- Feeds crop spray onto a spinning disc under a drone's arm, and shields the motor above from it.
- Datum: the centre of the motor's lower face, z up, x toward the hose.
- Motor: 28 mm face, 5 mm shaft, two M3 holes at y = ±9.5 mm for screws from below.
- A sealing ring of 40 to 50 mm diameter presses on this part from above, at z = 0.
- Disc: its hub is about 10 mm in diameter and begins at z = −20. The cover over the disc has an eye of 34 mm diameter, its upper rim at z = −19.5. Liquid must land inside the eye.
- A polypropylene hose pipe with a 7 mm stem comes in from +x, rising outward at 38°, and is spin-welded in. Its axis passes x = 25.5, z = −6.5.
- Flow: up to 8 L/min of crop chemicals.
- 40,000 a year.

Crop chemicals decide the material: polypropylene resists them, and 30% glass keeps the roof flat under the seal. The part is an inverted cup, moulded with its rim down.

The roof is 2.5 mm thick and carries the seal and the two motor screws. The skirt is 51 mm across and ends at z = −18, above the disc's cover.

The spout stands 11.5 mm off centre and ends at z = −23, so it dips 3.5 mm into the cover's eye and passes between hub and rim. Its 6.2 mm outlet lets 8 L/min out at about 4.4 m/s.

Round the shaft, a collar with a 5.8 mm hole leaves a gap of 0.4 mm. It keeps splashes from the motor without rubbing.

The pipe's seat slants across the mould's draw. A slide for one hole isn't worth it, so the seat is drilled afterwards, through the skirt into the spout.

CAD program (build123d, mm):

```python
"""Nozzle housing. Its spout pours into the eye of the disc's cover. The motor's lower face, the brief's z = 0, lies at z = -200 here."""

import math
from collections import namedtuple
from build123d import *

INSIDE_R = 1.2  # where the walls of a moulding meet
Z = Vector(0, 0, 1)
PITCH = {3: 0.5, 4: 0.7, 5: 0.8, 6: 1, 8: 1.25, 20: 2.5}
CLEAR = {3: 3.4, 4: 4.5, 5: 5.5, 6: 6.6, 8: 9}
NOZZLE_TOP = -200
INLET_Z = -206.5
INLET_RISE = 38


def at(frame, x=0, y=0, z=0):
    return (frame * Pos(x, y, z)).position


def way(frame, direction):
    return at(frame, *direction) - frame.position


def seat(point, outward):
    """The place of a screw head or nut that bears at point."""
    return Plane(point, z_dir=outward).location


SIDES = (1, -1)
CUT = Mode.SUBTRACT
Hole = namedtuple("Hole", "at along d depth kind", defaults=[""])  # kind: "tap" or "ream"


def outline(points, r=0):
    """A flat face through points (x, y), or (x, y, corner radius)."""
    clockwise = sum(a[0] * b[1] - a[1] * b[0] for a, b in zip(points, [*points[1:], points[0]])) < 0
    with BuildSketch(mode=Mode.PRIVATE) as sketch:
        Polygon(*[p[:2] for p in points[::-1 if clockwise else 1]], align=None)
        for p in points:
            if radius := p[2] if len(p) > 2 else r:
                fillet(sketch.vertices().sort_by_distance((*p[:2], 0))[0], radius)
    return sketch.face()


def spun(profile, place=Pos(), angle=360):
    return place * Solid.revolve(Plane.XZ * (profile if isinstance(profile, Face) else outline(profile)), angle, Axis.Z)


def turned(profile, place=Pos(), mode=Mode.ADD):
    """Revolves a profile of (radius, z) about the place's z axis."""
    add(spun(profile, place), mode=mode)


def cone(start, along, d, length, draft=0.0):
    plane, tip = Plane(start, z_dir=along), d / 2 - length * math.tan(math.radians(draft))
    return Solid.make_cone(d / 2, tip, length, plane) if draft else Solid.make_cylinder(d / 2, length, plane)


def boss(start, along, d, length, draft=0.0, mode=Mode.ADD):
    """A round boss; a list of starts or of directions gives a pattern."""
    starts, ways = (v if isinstance(v, list) else [v] for v in (start, along))
    add([cone(p, w, d, length, draft) for p in starts for w in ways], mode=mode)


def bore(start, along, d, length, draft=0.0):
    boss(start, along, d, length, draft, CUT)


def under(seats, d, depth, kind="", gap=0.0):
    """The holes below screw seats, beginning gap under each."""
    return [Hole(at(s, z=-gap), way(s, -Z), d, depth, kind) for s in seats]


def drill(holes):
    """Drilled, reamed and tapped holes, each with the drill's point; a tap drill goes two pitches further."""
    tools = []
    for h in holes:
        r = h.d / 2
        core, deep = (r - PITCH[h.d] / 2, h.depth + 2 * PITCH[h.d]) if h.kind == "tap" else (r, h.depth)
        steps = [(r, h.depth), (core, h.depth)] if h.kind == "tap" else []
        tools.append(spun([(0, 0), (r, 0), *steps, (core, deep), (0, deep + 0.6 * core)], seat(h.at, h.along)))
    add(tools, mode=CUT)


NOZZLE_R = 25.5
SPOUT_X, SPOUT_END, PIPE_STEM = 11.5, -223, (7, 5)
NOZZLE_PIPE, PIPE_INSIDE = Pos(NOZZLE_R, 0, INLET_Z) * Rot(Y=90 - INLET_RISE), (NOZZLE_R - SPOUT_X) / math.cos(math.radians(INLET_RISE))
NOZZLE_ROOM = [(0, NOZZLE_TOP - 2.5), (22.6, NOZZLE_TOP - 2.5, INSIDE_R), (23, -218), (0, -218)]


def nozzle_housing_holes():
    return under([NOZZLE_PIPE], PIPE_STEM[0], PIPE_INSIDE + 3.5, gap=-4)


as_cast = False

with BuildPart() as part:
    turned([(0, NOZZLE_TOP), (NOZZLE_R - 0.3, NOZZLE_TOP), (NOZZLE_R, -218), (0, -218)], Rot(Z=180))
    turned(NOZZLE_ROOM, Rot(Z=180), CUT)
    boss((SPOUT_X, 0, NOZZLE_TOP - 2), -Z, 10, NOZZLE_TOP - 2 - SPOUT_END, 0.6)
    boss((0, 0, NOZZLE_TOP - 2), -Z, 10, 2.5, 2)  # labyrinth collar
    fillet([e for wire in part.faces().filter_by(Plane.XY).sort_by(Axis.Z)[-2].inner_wires() for e in wire.edges()], INSIDE_R / 2)
    bore((0, 0, NOZZLE_TOP), -Z, 5.8, 6)
    bore((SPOUT_X, 0, SPOUT_END), Z, 6.2, NOZZLE_TOP - 2.5 - SPOUT_END, 0.6)
    bore([(0, s * 9.5, NOZZLE_TOP) for s in SIDES], -Z, CLEAR[3], 3)
    if not as_cast:
        drill(nozzle_housing_holes())

result = part.part
```
